A torch cable runs through the middle of a robot's hollow reducer, whose inner sleeve spins at up to 3,900 rpm. This part stands still between them. Distances run inward from the outer face of the rear cover. The cover is 6.35 thick and has a 56 mm bore and four M4 threads on 68. The sleeve, bore 55, spins from 17 to 77. Beyond it, a plastic bush of 54 bore, from 80 to 90, turns slowly with the forearm's shaft. The shaft's bore is 55 up to 100, then narrows to 50. The cable needs 50 mm clear, and drags and presses on the wall as the arm moves. The part must come out rearward for service. 1,000 a year.

Between a 50 mm cable way and a 55 mm spinning bore there is room only for a thin wall, held true at both ends.

I turn it from 6061-T6 tube: 50 mm bore and 53.85 outside, a wall of 1.9 mm that leaves 0.57 mm to the sleeve all round. A 55.85 pilot centres it in the cover and the plastic bush steadies its tip, each with 0.075 mm of play a side, so the tube can't wander across the gap.

The tip ends at 98, well through the bush and 2 mm short of the shaft's step. A 78 mm flange, 4 mm thick, takes the four screws from behind, so the tube draws straight out. Hard anodising resists the cable's rubbing inside and the bush's outside. Chamfered ends spare the cable's jacket.

The model, in build123d:

```python
"""Guide tube. Keeps the torch cable off the reducer's fast input sleeve."""

import math
from build123d import *

WIDE_PLAY = 0.15
TORCH_BORE = 50
GUIDE_CIRCLE = 68
GUIDE_D = 54
GUIDE_PILOT = 56
SKETCH_PLANES = {"X": Plane.YZ, "Y": Plane.XZ, "Z": Plane.XY}
CUT = Mode.SUBTRACT


def plane(axis, at=0):
    """The sketch plane across "X", "Y" or "Z" (or parallel to a given plane) at that place."""
    return SKETCH_PLANES[axis].offset(-at if axis == "Y" else at) if isinstance(axis, str) else axis.offset(at)


def along(axis):
    return plane(axis, 1).origin - plane(axis).origin


def polar(r, angle, at=(0, 0)):
    return at[0] + r * math.cos(math.radians(angle)), at[1] + r * math.sin(math.radians(angle))


def circle_of(d, count, at=(0, 0), first=None):
    return [polar(d / 2, (180 / count if first is None else first) + 360 * k / count, at) for k in range(count)]


def legs(corners):
    """For each corner: its point, the ways to its neighbours, its radius, and 1 if it is convex, else -1."""
    points = [Vector(c[0], c[1]) for c in corners]
    sense = sum(a.cross(b).Z for a, b in zip(points, points[1:] + points[:1]))
    for k, (point, corner) in enumerate(zip(points, corners)):
        back, on = (points[k - 1] - point).normalized(), (points[(k + 1) % len(points)] - point).normalized()
        yield point, back, on, corner[2] if len(corner) > 2 else 0, math.copysign(1, on.cross(back).Z * sense)


def outline(corners, inset=0):
    """The sketch of a polygon with rounded corners, set in all round by inset."""
    turns = []
    for point, back, on, r, convex in legs(corners):
        half, middle = math.radians(back.get_angle(on)) / 2, (back + on).normalized()
        point, r = point + middle * (convex * inset / math.sin(half)), r and max(r - convex * inset, 1)
        turns.append((point + back * (r / math.tan(half)), point + middle * (r / math.sin(half) - r), point + on * (r / math.tan(half))))
    edges = []
    for turn, following in zip(turns, turns[1:] + turns[:1]):
        if turn[0] != turn[2]:
            edges.append(Edge.make_three_point_arc(*turn))
        if turn[2] != following[0]:
            edges.append(Edge.make_line(turn[2], following[0]))
    face = Face(Wire(edges))
    return face if face.normal_at().Z > 0 else -face


def turned(axis, profile, at=(0, 0), mode=Mode.ADD):
    """Revolves a profile about the axis through the point at."""
    origin, way, across = plane(axis).from_local_coords(at), along(axis), plane(axis).x_dir
    section = Plane(origin, across, across.cross(way)) * outline([(d / 2, *rest) for d, *rest in profile])
    revolve(section, Axis(origin, way), mode=mode)


def broken(profile, size=0.4, square=()):
    """A turned profile with a lead-in chamfer on each outer corner, but for those at the places named square."""
    points = []
    for point, back, on, _, convex in legs([(d / 2, z) for d, z in profile]):
        points += [point + back * size, point + on * size] if convex > 0 and point.X and point.Y not in square and abs(back.dot(on)) < 0.01 else [point]
    return [(2 * p.X, p.Y) for p in points]


def bosses(axis, points, d, start, end, draft=0, mode=Mode.ADD):
    height = abs(end - start)
    feet = [Plane(plane(axis, start).from_local_coords(p), plane(axis).x_dir, along(axis) * (end - start)) for p in points]
    top = d / 2 - height * math.tan(math.radians(draft))
    add([Solid.make_cone(d / 2, top, height, foot) if draft else Solid.make_cylinder(d / 2, height, foot) for foot in feet], mode=mode)


def holes(axis, points, d, start, end, draft=0):
    bosses(axis, points, d, start, end, draft, CUT)


GUIDE_TUBE = broken([(TORCH_BORE, -4), (78, -4), (78, 0), (GUIDE_PILOT - WIDE_PLAY, 0), (GUIDE_PILOT - WIDE_PLAY, 6), (GUIDE_D - WIDE_PLAY, 6),
                     (GUIDE_D - WIDE_PLAY, 98), (TORCH_BORE, 98)])

with BuildPart() as tube:
    turned("Z", GUIDE_TUBE)
    holes("Z", circle_of(GUIDE_CIRCLE, 4), 4.5, -4, 0)

result = tube.part
```
